The right control surface of a flying wing swings 30° up and down on three bought hinges, and 120 are needed a year. Take the hinge line's inboard end as the datum, x along the hinge, y aft, z up: the wing's wall stands at y −1, its side wall at x 0 and the winglet's face at about x 260, 16° off square, while the hinges lie at x 28, 100 and 226, each with a leaf 16 wide, 14 long and 0.8 thick, two 2.4 mm holes 8 apart and 8 behind the pin, and a 2.6 mm knuckle. A 2 mm thick horn is glued in from below at x 125, from y 5 to 22 and up to z 0.5, and can bring 0.42 N·m; the outside continues the wing's given section, about 8 mm thick at the hinge and 53 mm long, and mass should stay low.

A hollow surface this thin, with local seats for hinges and horn, suits sintered PA12: 0.8 mm skin, 1 to 1.2 mm at the nose and 1.2 mm at the ends.

To swing 30° with only 2 mm between the walls, the nose is bevelled on both sides at 35°, with a 2.4 mm flat left in the middle.

Apart from the last 13 mm before the trailing edge, where the skins run together, only the places that take load are solid: 19 mm wide at each hinge and 6 mm wide round the horn's pocket. The hinge slots are 1.2 mm high for the 0.8 mm leaves and flare at the knuckle. From below, 2 mm holes meet the holes in the leaves. Epoxy pressed in there sets as pins, so the hinges don't rely on adhesion to nylon.

The horn's pocket is 2.4 mm wide. Four 4.2 mm holes, in the ends and the nose, let the loose powder out.

The model, in CadQuery:

```python
"""Elevon right, as seen from the front.

Drawn in the aircraft's frame: origin at the nose tip, x along the span, y aft, z up.
The brief's datum, the hinge line's inboard end, lies at (230, 528, -5); HINGE places its axes.
"""

import math
import cadquery as cq

WALL = 0.8
FACE = 1.2
FIT = 0.4
JOINT_X, JOINT_Y = 198, 269  # leading edge at the wing joint
WINGLET_X, TIP_X = 480, 500
SWEEP = 27.5
ROOT_CHORD, TIP_CHORD = 305, 235
ROOT_TWIST, TIP_TWIST = -7, 3  # height of the trailing edge: 2 degrees of washout
EDGE = 0.5  # half thickness of the trailing edge
STATIONS = (0.1, 0.3, 0.55, 0.8)  # shares of the chord at which heights are given
S5020_ABOVE, S5020_BELOW = (5.2, 6.7, 4.6, 1.5), (1.7, 1.7, 1.8, 1.5)  # per cent of the chord
ELEVON_X, ELEVON_GAP, HINGE_GAP, ELEVON_BEVEL = 230, 1.2, 1, 35
HINGE_ROOT, HINGE_TIP, HINGE_TILT = cq.Vector(ELEVON_X, 528, -5), cq.Vector(WINGLET_X - 2, 600, 2), -0.85
HINGE_XS = (28, 100, 226)
LEAF = (16, 14, 0.8)
KNUCKLE = (2.6, 6)
LEAF_HOLES, LEAF_SEAT = (8, 8, 2.4), 12  # keying holes: pitch, distance from the pin, diameter; depth of the seats, which are open at both ends
LINK_X = 125
LEVER = 2
HORN_FOOT = (5, 22, 0.5)

MARKS = (0.02, 0.045, 0.08, 0.13, 0.2, 0.29, 0.39, 0.5, 0.61, 0.72, 0.82, 0.9, 0.95, 0.98, 1)
MARKS = [-m for m in MARKS[::-1]] + [0, *MARKS]


def wing_row(x):
    """Leading edge, chord and twist of the wing at x."""
    f = (x - JOINT_X) / (TIP_X - JOINT_X)
    front = JOINT_Y + (x - JOINT_X) * math.tan(math.radians(SWEEP))
    return front, ROOT_CHORD + (TIP_CHORD - ROOT_CHORD) * f, ROOT_TWIST + (TIP_TWIST - ROOT_TWIST) * f


def crossing(function, low, high):
    """Where a rising function passes zero."""
    for _ in range(30):
        middle = (low + high) / 2
        low, high = (low, middle) if function(middle) > 0 else (middle, high)
    return low


def skin_point(x, q):
    """q runs round the section: -1 under the trailing edge, 0 at the leading edge, 1 on top of the trailing edge."""
    front, chord, twist = wing_row(x)
    s = q * q
    height = twist * s + EDGE * q * s
    for at, above, below in zip(STATIONS, S5020_ABOVE, S5020_BELOW):
        above, below = above * chord / 100, below * chord / 100
        weight = math.prod((s - other) / (at - other) for other in STATIONS if other != at) * (1 - s) / (1 - at)
        height += weight * ((above - below) / 2 * s / at + ((above + below) / 2 - EDGE * at**1.5) * q / math.sqrt(at))
    return cq.Vector(x, front + chord * s, height)


def section(x, depth=0):
    """The outline at x, or the one that lies depth inside the skin and ends where the two walls come together."""
    end = crossing(lambda q: 2 * depth + 1 - (skin_point(x, q) - skin_point(x, -q)).Length, 0.6, 0.99) if depth else 1
    points = []
    for q in (m * end for m in MARKS):
        point = skin_point(x, q)
        if depth:
            along = skin_point(x + 1, q) - point
            inward = (skin_point(x, q + 1e-4) - point).cross(along).normalized() * depth
            point = point + inward - along * (inward.x / along.x)
        points.append((point.y, point.z))
    return points


def skin(depth=0):
    """The solid inside the outer surface, or inside a wall of that depth."""
    first, last = JOINT_X - 10, WINGLET_X + 10
    return (
        cq.Workplane("YZ", origin=(first, 0, 0))
        .spline(section(first, depth), parameters=MARKS)
        .close()
        .workplane(offset=last - first)
        .spline(section(last, depth), parameters=MARKS)
        .close()
        .loft(ruled=True)
    )


HINGE_WAY = (HINGE_TIP - HINGE_ROOT).normalized()
HINGE = cq.Location(
    cq.Plane(HINGE_ROOT, HINGE_WAY, HINGE_WAY.cross(cq.Vector(0, 0, 1).cross(HINGE_WAY)))
) * cq.Location((0, 0, 0), (1, 0, 0), HINGE_TILT)
FAR = 100  # beyond the skin


def at_hinge(part):
    """The part, drawn in the hinge's axes, in its place on the aircraft."""
    return cq.Workplane(obj=part.val().moved(HINGE))


def block(xs, ys, zs=(-FAR, FAR)):
    return cq.Workplane("XY", origin=(xs[0], ys[0], zs[0])).box(*(b - a for a, b in (xs, ys, zs)), centered=False)


def about(middle, size):
    return (middle - size / 2, middle + size / 2)


def leaf_slot(x):
    """Slot for a hinge's leaf, with a flared mouth round the knuckle. Epoxy is pressed in from below, and sets to pins through the leaves' holes."""
    half, mouth, (pitch, hole_y, _) = (LEAF[2] + FIT) / 2, (KNUCKLE[0] + FIT) / 2, LEAF_HOLES
    flank = [(0, mouth), (mouth + 0.2, mouth), (2 * mouth, half), (LEAF[1] + 1, half)]
    slot = (
        cq.Workplane("YZ", origin=(x, 0, 0))
        .polyline(flank + [(y, -z) for y, z in flank[::-1]])
        .close()
        .extrude(LEAF[0] / 2 + FIT, both=True)
    )
    holes = (
        cq.Workplane("XY", origin=(0, 0, half + 1))
        .pushPoints([(hole_x, hole_y) for hole_x in about(x, pitch)])
        .circle(1)
        .extrude(-10)
    )
    return slot.union(holes)


def elevon_plan(inset):
    """The elevon's room, with its nose bevelled on both sides."""
    rise, land = 12, 1.2
    nose = HINGE_GAP + inset
    shoulder = nose + (rise - land) * math.tan(math.radians(ELEVON_BEVEL))
    room = (
        cq.Workplane("YZ", origin=(ELEVON_GAP + inset, 0, 0))
        .polyline([(nose, land), (nose, -land), (shoulder, -rise), (FAR, -rise), (FAR, rise), (shoulder, rise)])
        .close()
        .extrude(3 * FAR)
    )
    return at_hinge(room).intersect(block((JOINT_X, WINGLET_X - ELEVON_GAP - inset), (0, 8 * FAR)))


def make_elevon_right():
    structure = block(about(LINK_X, LEVER + 4), (0, HORN_FOOT[1] + 2))
    for x in HINGE_XS:
        structure = structure.union(block(about(x, LEAF[0] + 3), (0, LEAF_SEAT)))

    cuts = block(about(LINK_X, LEVER + FIT), (HORN_FOOT[0] - FIT / 2, HORN_FOOT[1] + FIT / 2), (-10, HORN_FOOT[2]))
    for x in HINGE_XS:
        cuts = cuts.union(leaf_slot(x))
    for x in (-5, 245):  # ways out for the powder
        cuts = cuts.union(cq.Workplane("YZ", origin=(x, 8, 0)).circle(4.2 / 2).extrude(18))
    for x in (64, 175):
        cuts = cuts.union(cq.Workplane("XZ", origin=(x, -1, 0)).circle(4.2 / 2).extrude(-6))

    hollow = skin(WALL).intersect(elevon_plan(FACE)).cut(at_hinge(structure))
    return skin().intersect(elevon_plan(0)).cut(hollow).cut(at_hinge(cuts))


result = make_elevon_right()
```
